- Drives one rubber track of a stair climber from the gearbox's output shaft. All distances run outward from the wheel's inner face.
- Track: XH timing-belt teeth, pitch 22.225 mm, 6.35 mm high, 50.8 mm wide, its middle at 31.5 mm. About 16 teeth to a turn give the right speed.
- Shaft: 20 mm, with a 6 × 6 × 36 key centred at 24 mm. Its seat ends at 46.5 mm.
- A 26.5 mm spacer bears on the inner face; a 28 mm shaft nut clamps from outside.
- A removable dished guard plate closes the outer side: four M5 screws on a 62 mm circle, seat at 51.5 mm, rim at 58.5 mm.
- The inner side must also keep the track on.
- Torque: 66 N m at most in normal use, 132 N m if the other track loses its grip.
- Wet, gritty stairs. 1,200 a year.

Sixteen grooves cut from solid, 1,200 times a year, would be slow work. The wheel is cast in A356 in a gravity die and the grooves stay as cast, widening slightly outward so that it draws. The lathe then finishes bore, faces and tooth tips.

A 116 mm rim on the inner side is cast on and guides the track. The outer side is open for the guard plate, with a recess 7 mm deep for its dish. A deep pocket from the inner side leaves a hub, a toothed ring and a web about 12 mm thick, which takes the M5 threads.

The hub is 48 mm long, 1.5 beyond the shaft's seat, so the nut clamps the wheel and not the shoulder. The keyway is the weak spot: 132 N m at 11.25 mm radius on 2.5 × 30 mm gives about 155 MPa, and half that in normal use. As cast, A356 yields at about 100 MPa, and the key would crush the keyway's flank when one track alone grips. The castings must therefore be heat-treated to T6, which yields at about 200 MPa, before they are machined.

The part in FreeCAD (millimetres):

```python
"""Drive wheel."""

import math
import FreeCAD as App
import Part
from FreeCAD import Vector

TOOTH_PITCH = 22.225
WHEEL_TEETH = 16
TOOTH_ROOT = 1.4
PITCH_R = WHEEL_TEETH * TOOTH_PITCH / math.tau
STOCK = 1
WHEEL_W = 58.5
WHEEL_RIM_D = 116
WHEEL_RIM_T = 5
DISH = 7
FLANGE_PCD = 62
DRIVE_HUB = 48
OUTPUT_D = 20.01


def outline(*corners):
    """A wire through corners (x, y), or (x, y, radius) where one is rounded."""
    points, ends, arcs = [Vector(c[0], c[1], 0) for c in corners], [], []
    for k, corner in enumerate(corners):
        here, radius = points[k], corner[2] if len(corner) > 2 else 0
        if not radius:
            ends.append((here, here))
            arcs.append(None)
            continue
        back = (points[k - 1] - here).normalize()
        on = (points[(k + 1) % len(points)] - here).normalize()
        half = back.getAngle(on) / 2
        reach = radius / math.tan(half)
        start, end = here + back * reach, here + on * reach
        middle = here + (back + on).normalize() * (radius / math.sin(half) - radius)
        ends.append((start, end))
        arcs.append(Part.Arc(start, middle, end).toShape())
    edges = []
    for k, arc in enumerate(arcs):
        if (ends[k][0] - ends[k - 1][1]).Length > 1e-6:
            edges.append(Part.makeLine(ends[k - 1][1], ends[k][0]))
        if arc:
            edges.append(arc)
    return Part.Wire(edges)


def half_section(*corners):
    face = Part.Face(outline(*corners))
    face.rotate(Vector(0, 0, 0), Vector(1, 0, 0), 90)
    return face


def turned(*corners):
    """A solid of revolution about z through corners (r, z)."""
    return half_section(*corners).revolve(Vector(0, 0, 0), Vector(0, 0, 1), 360)


def through(diameter, x=0, y=0):
    """A hole through everything along z."""
    return Part.makeCylinder(diameter / 2, 2000, Vector(x, y, -1000))


def wheel_casting():
    """One casting serves drive wheels and idlers; its XH grooves stay as cast."""
    top, floor, groove_r, pocket = WHEEL_W + STOCK, WHEEL_W - DISH + STOCK, 48, 39
    casting = turned((8, -STOCK), (18.5, -STOCK), (20, pocket, 5), (39.5, pocket, 3), (41, -STOCK),
                     (WHEEL_RIM_D / 2, -STOCK), (WHEEL_RIM_D / 2 - 0.2, WHEEL_RIM_T),
                     (PITCH_R + 0.5, WHEEL_RIM_T), (PITCH_R - 0.5, top), (44.5, top), (39.5, floor), (9.2, floor))
    sections = []
    for z, ease in ((WHEEL_RIM_T, 0), (top, 0.9)):
        section = outline((groove_r - ease, -4.2 - ease / 2), (58, -7.9 - ease),
                          (58, 7.9 + ease), (groove_r - ease, 4.2 + ease / 2))
        section.translate(Vector(0, 0, z))
        sections.append(section)
    groove = Part.makeLoft(sections, True, True)
    grooves = []
    for k in range(WHEEL_TEETH):
        tool = groove.copy()
        tool.rotate(Vector(0, 0, 0), Vector(0, 0, 1), 360 * k / WHEEL_TEETH)
        grooves.append(tool)
    return casting.cut(grooves)


def wheel_profile(hub):
    """What the lathe leaves of the casting, from the bore outward."""
    tip, floor = PITCH_R - TOOTH_ROOT, WHEEL_W - DISH
    return [(0, 0), (WHEEL_RIM_D, 0), (WHEEL_RIM_D, WHEEL_RIM_T + 0.2), (tip, WHEEL_RIM_T + 0.2), (tip, WHEEL_W),
            (45.5, WHEEL_W), (40.5, floor), (20, floor), (20, hub), (0, hub)]


def track_wheel(hub):
    wheel = wheel_casting().common(turned(*wheel_profile(hub)))
    r = FLANGE_PCD / 2
    return wheel.cut([through(5, x, y) for x, y in ((r, 0), (0, r), (-r, 0), (0, -r))])


wheel = track_wheel(DRIVE_HUB)
wheel = wheel.cut(through(OUTPUT_D + 0.02))
wheel = wheel.cut(Part.makeBox(12.8, 6, 2 * WHEEL_W, Vector(0, -3, -WHEEL_W)))  # DIN 6885 keyway 6

result = wheel.removeSplitter()
Part.show(result)
```
